- Closes a jack's gear housing and holds the upper thrust bearing and a guide bush.
- Datum: the top face, on the lifting axis; downwards is negative.
- Housing: shim face at -12 mm, 100 mm bore, rim 126 mm across. Six M6 holes on a 113 mm circle, the first at 15°. A 6 mm dowel at 90° on that circle reaches -2 mm.
- Bearing washer: 85 mm outside, seated at -33.95 mm.
- Guide bush: 56.08 mm outside, top at -1 mm, with a 58 mm square head 7 mm thick, corners R16. Its grease groove is at -12 mm.
- Above: a tube flange with four M5 screws on a 79 mm circle.
- Grease nipple: M6x1, reachable from the rear.
- Loads: 50 kN upwards from the bearing, 200 N·m from the bush.
- 300 a year.

Bearing seat, spigot and bush bore must be concentric, so they are turned in one chucking from C45 bar. Drilling, milling and blackening follow.

The flange is 126 mm across and 12 mm thick. The screws pull 6.5 mm outside the spigot, which bends the flange at about 43 N/mm² under 50 kN. The spigot is 99.95 mm in diameter and reaches down to the bearing. A recess 85 mm wide and 6 mm deep holds the washer.

The 56 mm bore grips the bush by a press fit. A 58.1 mm square pocket, 8 mm deep, takes its head, so torque doesn't depend on the press. The dowel passes the torque on through a slot 6.1 mm wide. The slot is longer radially, so the dowel never fights the spigot over centring.

A 3 mm hole, drilled in from the rim at a 10° slope, joins the nipple's port to the bush's groove.

CAD program (FreeCAD, mm):

```python
"""Cover. Its top face lies at z = 0."""

import FreeCAD as App
import Part
from FreeCAD import Vector

Z_WORM = 105
Z_RIM = 155
WHEEL_FACE = 24
THRUST_D = 85
THRUST_H = 17
END_PLAY = 0.05
M5_STEEL = (5, 0.8, 9, 13)
M6_CLEAR = 6.6
SPIGOT_PLAY = 0.05
EDGE = 1
RIM_BORE = 100
SEAT_DEPTH = 6
Z_UPPER_SEAT = Z_WORM + WHEEL_FACE / 2 + THRUST_H + END_PLAY
NIPPLE_THREAD = 6
NIPPLE_PITCH = 1
FEED_D, FEED_ANGLE, FEED_SLOPE, FEED_SUNK, FEED_PORT = 3, 105, 10, 5.5, (NIPPLE_THREAD, NIPPLE_PITCH, 7, 10)
COVER_D, COVER_T, COVER_PCD, COVER_SCREWS, COVER_TURN = 126, 12, 113, 6, 15
COVER_SHIM_T = 1
Z_COVER = Z_RIM + COVER_SHIM_T + COVER_T
COVER_SEAT = Z_COVER - Z_UPPER_SEAT
DOWEL_SLOT_W = 6.1
DOWEL_FLOAT = 1
FLANGE_PCD = 79
FLANGE_SCREWS = 4
KEY_BUSH_D = 56
KEY_BUSH_SUNK = 1
HEAD_W, HEAD_T, HEAD_CORNER, HEAD_PLAY = 58, 7, 16, 0.1
X, Y, Z = Vector(1, 0, 0), Vector(0, 1, 0), Vector(0, 0, 1)
FEED_PLACE = App.Placement(Vector(), App.Rotation(Z, FEED_ANGLE)) * App.Placement(
    X * (COVER_D / 2) - Z * FEED_SUNK, App.Rotation(Y, 90 - FEED_SLOPE)
)


def hanging(diameter, height, top=0):
    """A cylinder on the z axis that reaches down from z = top."""
    return Part.makeCylinder(diameter / 2, height, Vector(0, 0, top - height))


def polar(shape, radius, count, start=0):
    """Copies of a shape, evenly spaced on a circle about z."""
    return [shape.translated(X * radius).rotated(Vector(), Z, start + i * 360 / count) for i in range(count)]


def tapped_hole(thread, pitch, thread_depth, drill_depth):
    """What drill and tap take away under z = 0."""
    core = thread - pitch
    drill = hanging(core, drill_depth - thread_depth, -thread_depth)
    tip = Part.makeCone(core / 2, 0, 0.18 * core, Vector(0, 0, -drill_depth), -Z)
    return hanging(thread, thread_depth).multiFuse([drill, tip]).removeSplitter()


# flange and spigot
flange = hanging(COVER_D, COVER_T)
flange = flange.makeChamfer(EDGE, [e for e in flange.Edges if isinstance(e.Curve, Part.Circle)])
spigot_h = COVER_SEAT + SEAT_DEPTH
spigot = hanging(RIM_BORE - SPIGOT_PLAY, spigot_h)
spigot = spigot.makeChamfer(EDGE, [e for e in spigot.Edges if e.CenterOfMass.z < -spigot_h + 0.01])
cover = flange.fuse(spigot).removeSplitter()

# thrust bearing seat and key bush bore
cover = cover.cut(hanging(THRUST_D, SEAT_DEPTH, -COVER_SEAT))
cover = cover.cut(hanging(KEY_BUSH_D, spigot_h))

# head recess
head_w = HEAD_W + HEAD_PLAY
head_h = HEAD_T + KEY_BUSH_SUNK
head = Part.makeBox(head_w, head_w, head_h, Vector(-head_w / 2, -head_w / 2, -head_h))
upright = [e for e in head.Edges if abs(e.CenterOfMass.z + head_h / 2) < 0.01]
cover = cover.cut(head.makeFillet(HEAD_CORNER - EDGE, upright))

# cover screws
cover = cover.cut(polar(hanging(M6_CLEAR, COVER_T), COVER_PCD / 2, COVER_SCREWS, COVER_TURN))

# dowel slot
r = DOWEL_SLOT_W / 2
y0 = COVER_PCD / 2 - DOWEL_FLOAT / 2
y1 = COVER_PCD / 2 + DOWEL_FLOAT / 2
slot = Part.Wire([
    Part.LineSegment(Vector(r, y0, 0), Vector(r, y1, 0)).toShape(),
    Part.Arc(Vector(r, y1, 0), Vector(0, y1 + r, 0), Vector(-r, y1, 0)).toShape(),
    Part.LineSegment(Vector(-r, y1, 0), Vector(-r, y0, 0)).toShape(),
    Part.Arc(Vector(-r, y0, 0), Vector(0, y0 - r, 0), Vector(r, y0, 0)).toShape(),
])
cover = cover.cut(Part.Face(slot).extrude(Vector(0, 0, -COVER_T)))

# flange screws
cover = cover.cut(polar(tapped_hole(*M5_STEEL), FLANGE_PCD / 2, FLANGE_SCREWS))

# grease feed
port = hanging(NIPPLE_THREAD, 2 * EDGE, EDGE)
feed = port.multiFuse([tapped_hole(*FEED_PORT), hanging(FEED_D, COVER_D / 2)]).removeSplitter()
cover = cover.cut(feed.transformed(FEED_PLACE.toMatrix()))

result = cover.removeSplitter()
Part.show(result)
```
